The operator's touch screen and a warning buzzer go into one panel of a 19 inch console. It fills six height units (IEC 60297). Ten a year, ivory like the panels round it.

Datum is the panel's middle, seen from the front.
- Rack threads are M5, in two columns 465 mm apart, at ±38.1 and ±95.25 mm.
- The screen weighs 2.07 kg with its glass. Its middle is 5 mm up. The bezel measures 311 x 243 mm and lies on the front; the body behind it is 289 x 227 mm. Four M3 threads in the bezel's back lie on a rectangle of 300 x 213 mm.
- The buzzer has a 16 mm threaded neck with a nut and a 24 mm head. It belongs at the lower right, beside the screen.

Fingers press on the screen all day.

This is flat work with many holes, so one laser-cut sheet does it: 3 mm aluminium 5052, powder-coated. The outline is 482.6 x 265.9 mm, 0.8 mm under six full units, so that neighbours don't rub.

The cut-out is 289.5 x 227.5 mm, a quarter of a millimetre larger than the screen's body on each side. It can't be much larger, because the bezel's screws sit just outside it: 3.5 mm of metal is left between their 3.4 mm holes and the edge. The bezel hides both.

All eight rack holes are used, 6 mm wide for M5 screws. The middle four hold the panel's sides close to where fingers press.

The buzzer's 16.3 mm hole is 183 mm to the right and 107 mm down. Its head then clears the bezel by 15 mm.

CAD program (CadQuery, mm):

```python
"""Screen panel."""

import cadquery as cq

CLEAR = {3: 3.4}
UNIT = 44.45
PANEL_W = 482.6
PANEL_T = 3
PANEL_PITCH = 465
RACK_UNITS = 6
INSTRUMENT_AT, (W, H) = (0, 5), (311, 243)  # place on its panel, front
BUZZER_AT = (183, -107)

# its face lies on z = 0
panel = (
    cq.Workplane("XY")
    .rect(PANEL_W, RACK_UNITS * UNIT - 0.8)
    .extrude(-PANEL_T)
    .edges("|Z")
    .fillet(1.5)
)

# panel holes
panel = (
    panel.faces(">Z")
    .workplane(origin=(0, 0, 0))
    .rect(PANEL_PITCH, RACK_UNITS * UNIT - 76.2, forConstruction=True)
    .vertices()
    .hole(6)
    .faces(">Z")
    .workplane(origin=(0, 0, 0))
    .rect(PANEL_PITCH, 76.2, forConstruction=True)
    .vertices()
    .hole(6)
)

# instrument opening and bezel screws
panel = (
    panel.faces(">Z")
    .workplane(origin=(*INSTRUMENT_AT, 0))
    .rect(W - 21.5, H - 15.5)
    .cutThruAll()
    .faces(">Z")
    .workplane(origin=(*INSTRUMENT_AT, 0))
    .rect(W - 11, H - 30, forConstruction=True)
    .vertices()
    .hole(CLEAR[3])
)

# buzzer
result = (
    panel.faces(">Z")
    .workplane(origin=(0, 0, 0))
    .pushPoints([BUZZER_AT])
    .hole(16.3)
)
```
